Two slow bearings in a hand-cranked pasta machine should share one bush, which makes 100,000 a year.

In the first place it sits in a 16 mm hole in a 1.2 mm steel side plate, and a 12 mm nickel-plated journal turns in it. There is at least 10 mm of free length outside the plate. In the second it sits in a 16 mm seat, 10 mm deep, in the end of an aluminium roller, and turns with the roller on a 12 mm steel shaft.

In both places the roller's end face, 24 mm in diameter, is 1.2 mm from the plate's inner face, and the two must not rub. The radial load is up to 270 N at hand speed. The owner never oils it, and dough is close by. It must not creep out of either seat.

No oiling and slow turning suit acetal, which runs dry on plated steel and moulds in one shot. If the load spreads over the full 7 mm, the pressure in the bore is 270 / (12 × 7) = 3.2 MPa. Outside, the thin plate presses with 270 / (16 × 1.2) = 14 MPa, so creep there needs a test.

The body is 16.1 mm in diameter at the flange, 0.1 mm over its seats, so it presses into both. A flange 20 mm across and 1 mm thick fills most of the 1.2 mm between roller and plate. It keeps metal off metal. It is also trapped there, so the bush can't work its way out even if the press fit relaxes.

The bore is 12.15 mm at its narrow end and opens to 12.28 mm at the flange, because the mould's core needs 0.55° of draft. The outside tapers the same way by the same amount. A 0.4 mm chamfer at the tail leads it into the seat.

The part in CadQuery (millimetres):

```python
"""Bush. Its flange lies between a roller and the side plate, so it cannot work out."""

from math import radians, tan
import cadquery as cq

RUN = 0.15
DRAFT = 0.55
SEAT_D = 16
BUSH_L, BUSH_FLANGE, FLANGE_T, BUSH_TIGHT = 7, 20, 1, 0.1
SHAFT_D = 12

r, bore, lean = (SEAT_D + BUSH_TIGHT) / 2, (SHAFT_D + RUN) / 2, BUSH_L * tan(radians(DRAFT))

bush = (
    cq.Workplane("XZ")
    .polyline([
        (bore + lean, 0),
        (BUSH_FLANGE / 2, 0),
        (BUSH_FLANGE / 2, FLANGE_T),
        (r, FLANGE_T),
        (r - lean, BUSH_L - 0.4),
        (r - 0.4, BUSH_L),
        (bore, BUSH_L),
    ])
    .close()
    .revolve(360, (0, 0, 0), (0, 1, 0))
)

result = bush
```
